Fitters must be able to read an air cylinder's type and its 1.0 MPa limit once it is bolted into a machine. This part carries that text.
- It sits on the top of the body, a flat anodised aluminium face about 30 mm wide and 51.5 mm long, centred on it both ways.
- It must stay clear of the rounded long edges and of both ends, where the body is handled and clamped.
- The body is 36 mm high, and the cylinder must stay within 40 mm.
- It carries no load, but it meets oily hands, wiping and -10 to 60 °C.
- It is applied by hand at the end of assembly, 50,000 times a year.

Oil and wiping rule out paper, so the label is polyester (PET), metallised, printed and self-adhesive. It is 0.1 mm thick, which hardly adds to the cylinder's height.

It measures 26 x 16 mm, with the long side along the body. That leaves about 7 mm to each rounded edge and nearly 13 mm to each end, enough for placing by hand without a jig. The corners have a 2 mm radius, because square corners catch and lift when wiped.

The outline is plain, so a steel-rule die cuts it from printed strip. At 50,000 a year that is quicker than cutting each one on a plotter.

The model, in CadQuery:

```python
"""Label."""

import cadquery as cq

LABEL_L, LABEL_W, LABEL_R = 26, 16, 2
LABEL_T = 0.1

result = (
    cq.Workplane("XY")
    .rect(LABEL_W, LABEL_L)
    .extrude(LABEL_T)
    .edges("|Z")
    .fillet(LABEL_R)
)
```
